Design the low band that closes the carrier's tail between floor plate and shelf, a gap of 79 mm. It also joins the two.

Measure across from the centre line, plus toward the scanner's side, and inward from the tail's end face. A safety scanner, 97 mm across, hangs through the shelf at (+243, 62) and looks out about 50 mm above the floor plate. It must see along the whole tail end, and down its own flank to within 11 degrees. On that side the frame wall's outer face is at +295 and its foot begins 353 mm in. On the other side the wall's inner face is at −291. The steered wheel swings inside a 150 mm radius about (0, 233). The floor plate has a window for a magnet sensor bar, from −190.5 to +190.5 across and from 77.5 to 118.5 mm in; the bar's top lies 0.5 mm below the plate's.

Floors are wet, the carrier is wiped with disinfectant, and feet will kick the band. We build 60 a year.

The scanner's view shapes this part. The main run stands 70 mm in from the end face, 8 mm behind the scanner's axis, so the scanner looks straight across the tail. At +155 the band steps back to 140 mm, which leaves about 30 mm of air behind the scanner's head. From +252 it slants out to meet the wall's foot at 353 mm. The sight line past that end lies 52 mm out over 290 mm, about 10 degrees off the flank.

All of this is one strip of 3 mm stainless 304, 79 mm high, laser-cut and folded three times with a 4 mm inside radius. One strip has no joints in the notch to hold dirt, and folding needs no tool of its own at 60 a year. Its straight edges weld to floor plate and shelf, and its slanted end to the wall's foot. One stretch can't be welded: at +155 the step crosses the magnet bar's window, where 41 mm of its lower edge has no plate under it and stands 0.5 mm above the bar. Left open, that slit would let water and dirt pass, so a bead of neutral-cure silicone closes it, laid from the notch once the bar is in and run onto the plate at both ends. The band is passivated with the frame, before that. Whoever changes the bar cuts the bead and lays a new one.

The model, in CadQuery:

```python
"""Tail plinth.

x runs across from the centre line, minus toward the scanner's side; y inward from the tail's end face; z up from the floor plate's top.
"""

import cadquery as cq

SIDES = (1, -1)  # the sheet's two faces, left and right of its line
CLEARANCE, BASE_T = 30, 10
FLOOR = CLEARANCE + BASE_T
SHEET_T = 3
SHELF_Z = 119
WALL_T = 4
WALL_X = 295
PLINTH_BACK, NOTCH_X, NOTCH_BACK, WEDGE_X = 70, 155, 140, 252
RUN_OUT = 353  # the scanner looks along its own flank to within 11 degrees


def folded(points, thickness, radius, height):
    """A folded sheet along its middle line, with this inside radius at each bend."""
    points = [cq.Vector(*p) for p in points]
    ways = [(b - a).normalized() for a, b in zip(points, points[1:])]
    corners, bends = [], []
    for side in SIDES:
        face = []
        for point, a, b in zip(points, ways[:1] + ways, ways + ways[-1:]):
            corner = point + cq.Vector(-a.y - b.y, a.x + b.x) * (side * thickness / 2 / (1 + a.dot(b)))
            turn = a.cross(b).z * side
            face.append((corner.x, corner.y))
            if abs(turn) > 1e-6:
                bends.append((corner.x, corner.y, radius + (thickness if turn < 0 else 0)))
        corners += face[::side]
    sheet = cq.Workplane("XY").polyline(corners).close().extrude(height)
    for x, y, r in bends:
        sheet = sheet.edges("|Z").edges(cq.selectors.NearestToPointSelector((x, y, height / 2))).fillet(r)
    return sheet


mid, half = SHEET_T / 2, WALL_X - WALL_T
line = [(half, PLINTH_BACK + mid), (mid - NOTCH_X, PLINTH_BACK + mid), (mid - NOTCH_X, NOTCH_BACK + mid), (-WEDGE_X, NOTCH_BACK + mid), (mid - WALL_X, RUN_OUT - 0.4)]

result = folded(line, SHEET_T, 4, SHELF_Z - FLOOR)  # its foot is welded, but sealed with silicone for 41 mm over the magnet bar
```
